- The hand of a 150 kg robot: it swings about axis 5 and holds the drive of axis 6.
- Datum: where the axes cross. x runs along axis 6 to the tool, y along axis 5.
- Reducer 5 carries it: a 128 mm carrier ends at y = −80, with twelve screws M8 on 104. Cables arrive through its 36 mm pipe. Its fixed flange, 236 across, ends at y = −102, and the fixed nose on it, 200 across, at y = −88.
- Reducer 6: flange on x = 118, spigot 152, eight M8 on 176, in oil.
- Motor 6: 100 square, flange on x = 25, pilot 80, four M6 on 115, within 0.03 of the reducer's axis.
- A fixed stop, 44 across, stands at x = −150 when the wrist is straight and spans y = −118 to −88. That is its polyurethane sleeve; the 28 mm steel pin inside reaches y = −86. It must act just past 130° each way, at 20 kN.
- A cover closes the motor's end.
- To set the axes' zero, an 8 mm gauge joins reamed holes here to others in the neighbours: in the wrist with axis 5 at 105° (x = 108, z = −77, from the −y side), and in the tool disc with axis 6 at 0° (x = 102, z = 0, from the +y side).
- An M6 stand-off beside the motor, at y = −59, z = −13, holds its cables.
- 300 a year; dust and hosing.

Two drives meet here at right angles, so the body is a short barrel, 198 across and 188 long, with a flat milled on its side for reducer 5.

Behind that flat, beside the motor, the wall is only about 9 mm, and M8 threads must hold in it. Ductile iron does that better than aluminium, at the price of weight at the end of the arm.

Two ears with flanks 90 off the middle meet the stop. Contact comes at asin(112 / 150) = 48° from axis 6, so the swing meets the stop at 131.7°. The sleeve then gives; were all 8 of it squeezed away, the pin would end the swing at 180° − asin(104 / 150) = 136.1°.

The 56 mm cable hole sits 10 back from axis 5. Centred, it would cut 3 into the wall that carries the motor.

Left bare, the joint with reducer 5's carrier would let hosing creep through to the motor. So the floor of the carrier's seat gets an unbroken bead of anaerobic flange sealant at 120 across, midway between the screws, which reach out to 112, and the seat's wall at 128. It goes on clean, unpainted metal just before the carrier goes in, and afresh whenever the joint has been parted.

It is sand-cast round one core, with 11 mm walls round the motor, and milled from four sides. The motor's seat is finished through the reducer's, in one set-up. An end mill doesn't reliably hold that fit, H7, so a boring head takes the last cut in both, and in the 128 mm seat for reducer 5's carrier, which needs the same fit; all three are gauged.

The part in FreeCAD (millimetres):

```python
"""Tilt housing."""

import math

import FreeCAD as App
import Part
from FreeCAD import Vector

HAND_LENGTH = 200  # wrist centre to the tool face
GAUGE_D = 8
GAUGE_DEPTH = 8
STOCK = 3  # left on a casting where it is machined
PRINT = 50  # a core stands out of its casting by so much
LEAD_IN = 0.8
PITCH = {6: 1, 8: 1.25}


class Ring:
    def __init__(self, circle, count, m):
        self.circle, self.count, self.m = circle, count, m


class Motor:
    def __init__(self, pilot, bolts):
        self.pilot, self.bolts = pilot, bolts


SMALL = Motor(80, Ring(115, 4, 6))


class Reducer:
    def __init__(self, barrel, flange, nose, thick, case, carrier, output, pilot):
        self.barrel, self.flange, self.nose, self.thick = barrel, flange, nose, thick
        self.case, self.carrier, self.output, self.pilot = case, carrier, output, pilot


REDUCER = {
    5: Reducer(200, 236, 22, 16, Ring(218, 12, 8), 128, Ring(104, 12, 8), 3),
    6: Reducer(152, 194, 22, 28, Ring(176, 8, 8), 124, Ring(72, 6, 14), 4),
}
REDUCER_SPIGOT = 14
TIE_POST = (-59, 13)
EAR_WIDE, EAR_Y, GAUGE_5_AT = 180, -114, (108, -77)  # two ears meet the fixed stop; one holds the gauge hole of axis 5
TILT_R = 99
TILT_REAR = -70
TILT_FLAT = -83
MOTOR_6_X = 25
DISC_THICK = 32
WAYS = {"+X": (1, 0, 0), "-X": (-1, 0, 0), "+Y": (0, 1, 0), "-Y": (0, -1, 0)}
CENTRE = [(0, 0)]


def facing(way, x=0, y=0, z=0):
    """The placement at a point that looks along one of the axes."""
    x_dir = Vector(0, 1, 0) if "X" in way else Vector(1, 0, 0)
    z_dir = Vector(*WAYS[way])
    return App.Placement(Vector(x, y, z), App.Rotation(x_dir, z_dir.cross(x_dir), z_dir, "ZXY"))


def polar(r, angle):
    return r * math.cos(math.radians(angle)), r * math.sin(math.radians(angle))


def around(ring, first=0.5):
    """The places of a bolt ring; the first lies half a pitch off the x axis."""
    return [polar(ring.circle / 2, (k + first) * 360 / ring.count) for k in range(ring.count)]


def corners(wide, high, about=(0, 0)):
    return [(about[0] + i * wide / 2, about[1] + j * high / 2) for i, j in ((1, 1), (-1, 1), (-1, -1), (1, -1))]


def outline(points):
    """A face through (x, y) corners; a third number rounds that corner."""
    bends = []
    for before, p, after in zip([points[-1], *points[:-1]], points, [*points[1:], points[0]]):
        at = Vector(p[0], p[1], 0)
        if len(p) == 2:
            bends.append([at])
            continue
        r = p[2]
        a = (Vector(before[0], before[1], 0) - at).normalize()
        b = (Vector(after[0], after[1], 0) - at).normalize()
        half = a.getAngle(b) / 2
        inward = (a + b).normalize()
        reach = r / math.tan(half)
        bends.append([at + a * reach, at + inward * (r / math.sin(half) - r), at + b * reach])
    edges = []
    for bend, following in zip(bends, [*bends[1:], bends[0]]):
        if len(bend) == 3:
            edges.append(Part.Arc(*bend).toShape())
        edges.append(Part.LineSegment(bend[-1], following[0]).toShape())
    return Part.Face(Part.Wire(edges))


def oblong(wide, high, r, about=(0, 0)):
    return outline([(*p, r) for p in corners(wide, high, about)])


def turn(profile, at=App.Placement()):
    """Revolves (radius, height) corners about a placement's z axis."""
    face = outline(profile).rotated(Vector(0, 0, 0), Vector(1, 0, 0), 90)
    return face.revolve(Vector(0, 0, 0), Vector(0, 0, 1), 360).transformed(at.toMatrix())


def rod(d, z0, z1, at, end):
    """A cone along a placement's z axis."""
    return Part.makeCone(d / 2, end / 2, z1 - z0, Vector(0, 0, z0)).transformed(at.toMatrix())


def slab(face, z0, z1, at):
    return face.translated(Vector(0, 0, z0)).extrude(Vector(0, 0, z1 - z0)).transformed(at.toMatrix())


def stack(levels, at):
    """A solid lofted through (height, face) levels."""
    wires = [face.translated(Vector(0, 0, z)).OuterWire for z, face in levels]
    return Part.makeLoft(wires, True, True).transformed(at.toMatrix())


class Cut:
    def __init__(self, kind, d, top, floor, spots=CENTRE, size=0, point=140):
        self.kind, self.d, self.top, self.floor = kind, d, top, floor
        self.spots, self.size, self.point = spots, size, point


def faced(z=0):
    return Cut("face", 0, z, z)


def pocket(d, top, floor, spots=CENTRE):
    return Cut("pocket", d, top, floor, spots)


def seat(d, top, floor, spots=CENTRE):
    """A bore that centres something, with its lead-in."""
    return Cut("seat", d, top, floor, spots)


def groove(ring, top=0, spots=CENTRE):
    """The face groove of an O-ring (bore, cord)."""
    bore, cord = ring
    return Cut("groove", bore + cord, top, top - round(0.78 * cord, 1), spots, 5 if cord > 3 else 3)


def drilled(d, top, floor, spots=CENTRE):
    return Cut("drill", d, top, floor, spots)


def sunk(d, top, floor, spots=CENTRE):
    """A counterbore or spot face."""
    return Cut("sink", d, top, floor, spots)


def reamed(d, top, depth, spots=CENTRE, drilled_past=1.5, point=140):
    return Cut("ream", d, top, top - depth, spots, drilled_past, point)


def tapped(m, top, depth, spots=CENTRE, pitch=None):
    return Cut("tap", m, top, top - depth, spots, pitch or PITCH[m])


def gauge_hole(z, spot, stock=STOCK + 1):
    return {"gauge seat": sunk(18, z + stock, z, [spot]), "gauge hole": reamed(GAUGE_D, z, GAUGE_DEPTH, [spot])}


def pilot_hole(cut):
    """The drill that goes before a tap or reamer, and the height at which its full diameter ends."""
    if cut.kind == "tap":
        return round(cut.d - cut.size + 0.01, 1), cut.floor - 2 * cut.size
    return cut.d - (0.2 if cut.d < 13 else 0.5), cut.floor - cut.size


def cut_profile(cut):
    r, top, floor, over = cut.d / 2, cut.top, cut.floor, cut.top + 0.5
    if cut.kind == "seat":
        return [(0, floor), (r, floor), (r, top - LEAD_IN), (r + LEAD_IN + 0.5, over), (0, over)]
    if cut.kind == "groove":
        return [(r - cut.size / 2, floor), (r + cut.size / 2, floor), (r + cut.size / 2, over), (r - cut.size / 2, over)]
    if cut.kind in ("tap", "ream"):
        d, end = pilot_hole(cut)
        mouth = [(r, top - 0.4), (r + 0.9, over)] if cut.kind == "ream" else [(r, over)]
        return [(0, end - d / 2 / math.tan(math.radians(cut.point / 2))), (d / 2, end), (d / 2, floor), (r, floor), *mouth, (0, over)]
    return [(0, floor), (r, floor), (r, over), (0, over)]


def machine(piece, sides):
    """Takes a piece's machined faces, seats, grooves and holes out of it."""
    tools = []
    for plane, cuts in sides.values():
        for cut in cuts.values():
            if cut.kind == "face":
                tools.append(Part.makeBox(3000, 3000, 10, Vector(-1500, -1500, cut.floor)).transformed(plane.toMatrix()))
            else:
                tool = turn(cut_profile(cut))
                for x, y in cut.spots:
                    spot = App.Placement(Vector(x, y, 0), App.Rotation(Vector(0, 0, 1), 37))
                    tools.append(tool.transformed((plane * spot).toMatrix()))
    return piece.cut(tools).removeSplitter()


def case_ring(axis):
    """The O-ring under a reducer's flange: bore, cord."""
    return REDUCER[axis].barrel + 6, 2


def motor_ring(motor):
    """The O-ring under a motor's flange."""
    return motor.pilot + 8, 2


def reducer_seat(axis, depth, thread_depth, z=0):
    r = REDUCER[axis]
    return {"reducer seat": seat(r.barrel, z, z - REDUCER_SPIGOT - 2), "reducer room": pocket(r.barrel - 1, z - REDUCER_SPIGOT - 2, z - depth),
            "reducer seal": groove(case_ring(axis), z), "reducer screws": tapped(r.case.m, z, thread_depth, around(r.case))}


def motor_seat(motor, z, depth):
    """The screw holes lie outside the O-ring, and so are blind. A seat on a reducer's axis is only roughed and chamfered from this side."""
    return {"motor seat": seat(motor.pilot, z, z - depth),
            "motor screws": tapped(motor.bolts.m, z, 13, around(motor.bolts)),
            "motor seal": groove(motor_ring(motor), z)}


def oil_ports(z, depth, spots):
    return tapped(12, z, depth, spots, pitch=1.5)  # DIN 908 M12x1.5


ALONG_X = facing("+X")
OUTPUT_6 = HAND_LENGTH - DISC_THICK
TILT_FRONT = OUTPUT_6 - REDUCER[6].nose - REDUCER[6].thick
TILT_BACK = facing("-X", TILT_REAR)
CAP_SCREWS = [(y, side * z) for y, z in ((62, 62), (-40, 75)) for side in (1, -1)]
TILT_PORTS, TILT_PORT_Y, GAUGE_6_X = [(72, 22), (72, -22)], TILT_R - 8, 102
TILT_SIDES = {
    "rear": (TILT_BACK, {
        "cover face": faced(),
        "motor face": pocket(138, TILT_REAR - MOTOR_6_X + STOCK + 4, TILT_REAR - MOTOR_6_X),
        **motor_seat(SMALL, TILT_REAR - MOTOR_6_X, 24),
        "cover screws": tapped(6, 0, 13, CAP_SCREWS)}),
    "front": (facing("+X", TILT_FRONT), {"reducer face": faced(), **reducer_seat(6, 22, 14)}),
    "side": (facing("-Y", y=TILT_FLAT), {
        "ears": faced(TILT_FLAT - EAR_Y),
        "flange room": pocket(REDUCER[5].flange + 6, TILT_FLAT - EAR_Y, TILT_R + TILT_FLAT + 1),
        "flat": pocket(208, TILT_R + TILT_FLAT + 1, 0),
        "gauge hole": reamed(GAUGE_D, TILT_FLAT - EAR_Y, GAUGE_DEPTH, [GAUGE_5_AT]),
        "carrier seat": seat(REDUCER[5].carrier, 0, -REDUCER[5].pilot),  # its floor stays unpainted, and gets a bead of flange sealant at 120 across, outside the screws
        "cable way": seat(56, -REDUCER[5].pilot, -28, [(-10, 0)]),
        "carrier screws": tapped(8, -REDUCER[5].pilot, 16, around(REDUCER[5].output))}),
    "port": (facing("+Y", y=TILT_PORT_Y), {
        "plug seats": sunk(24, 9, 0, TILT_PORTS), "oil ports": oil_ports(0, 15, TILT_PORTS), "oil ways": drilled(8, -17, -46, TILT_PORTS), **gauge_hole(5, (GAUGE_6_X, 0))}),
    "inside": (TILT_BACK, {"tie post": tapped(6, TILT_REAR - MOTOR_6_X, 11, [TIE_POST])}),
}


def tilt_skin():
    skin = turn([(0, TILT_REAR - STOCK), (TILT_R, TILT_REAR - STOCK), (TILT_R, TILT_FRONT + STOCK), (0, TILT_FRONT + STOCK)], ALONG_X)
    skin = skin.fuse(stack([(-y, oblong(long, wide, 3, (TILT_FRONT + STOCK - long / 2, 0))) for y, long, wide in ((-20, 41, EAR_WIDE + 4), (EAR_Y - STOCK, 37, EAR_WIDE))], facing("-Y"))).removeSplitter()  # the ears
    skin = skin.fuse(stack([(0, oblong(16, 2 * TILT_R - 1, 3)), (66, oblong(12, 2 * TILT_R - 5, 3))], facing("+Y", TILT_REAR + 24))).removeSplitter()  # two lugs for the fixture's clamps
    skin = skin.fuse(rod(140, 50, -TILT_FLAT + STOCK + 1, facing("-Y"), end=138)).removeSplitter()
    return skin.cut(rod(202, -TILT_FLAT + STOCK, STOCK + 1 - EAR_Y, facing("-Y"), end=205)).removeSplitter()


def tilt_room():
    face = MOTOR_6_X - STOCK
    room = turn([(0, TILT_REAR - PRINT), (75, TILT_REAR - PRINT), (75, TILT_REAR + 20), (88, TILT_REAR + 24, 6), (88, face - 2, 8), (37, face), (37, face + 21), (56, face + 22, 6),
                 (56, TILT_FRONT - 19), (73, TILT_FRONT - 18), (73, TILT_FRONT + PRINT), (0, TILT_FRONT + PRINT)], ALONG_X)
    wall = slab(outline([(-72, -70), (-70, 0), (-72, 70), (-100, 70), (-100, -70)]), TILT_REAR - PRINT - 1, face + 1, ALONG_X)  # the wall that reducer 5 is screwed to
    return room.cut(wall).removeSplitter()


skin = tilt_skin()
room = tilt_room()

piece = skin.cut(room).removeSplitter()
result = machine(piece, TILT_SIDES)
Part.show(result)
```
